- Passes torque from a steel shaft into one end of a polypropylene snow auger; there is one at each end.
- Shaft: hexagon bar, 13 mm across flats, which must slide through during assembly.
- Auger: its end can be given a pocket of any outline up to 28 mm across and 10 mm deep. The plastic should see no more than 15 MPa.
- A spacer ring on the shaft, 18 mm outside, stands at most 1.5 mm off the pocket's mouth.
- Worst load: a jam of 7.5 N m, all of it at one end if a stone is caught there.
- Surroundings: snow, melt water and salt, with no cover.
- Quantity: 100,000 a year, two per product.

The bare shaft is too slim for the plastic. Over 8 mm of length, a hexagon of 13 mm has flats 7.5 mm wide, and 7.5 N m gives a corner pressure of 2 × 7,500 / (8 × 7.5²) = 33 MPa.

A hexagon ring of 24 mm across flats, its outer corners rounded by 1 mm so that they do not cut into the pocket, has flats 12.7 mm wide. The same sum gives about 12 MPa, or 14 MPa if the ring has slid out by the 1.5 mm that the spacer allows: inside the limit even when one end takes the whole jam.

The bore is a hexagon of 13.1 mm, which leaves 0.1 mm for the shaft to slide through. The ring needs no fastening of its own: the spacer keeps it in its pocket.

One outline along one axis suits pressing and sintering, which forms both hexagons without machining. The powder is stainless steel, since the ring runs in the snow.

The part in CadQuery (millimetres):

```python
"""Auger driver. Takes the torque from the shaft into each end of the auger."""

from math import cos, pi
import cadquery as cq

WALL = 3
CUP_X = 118
SHAFT_AF = 13
HEX_X = 129
DRIVER_AF = 24
DRIVER_X = CUP_X + WALL
PLAY = 0.1


driver = (
    cq.Workplane("XY")
    .polygon(6, DRIVER_AF / cos(pi / 6))
    .extrude(HEX_X - DRIVER_X)
    .edges("|Z")
    .fillet(1)
    .faces(">Z")
    .workplane(origin=(0, 0, 0))
    .polygon(6, (SHAFT_AF + PLAY) / cos(pi / 6))
    .cutThruAll()
)

result = driver
```
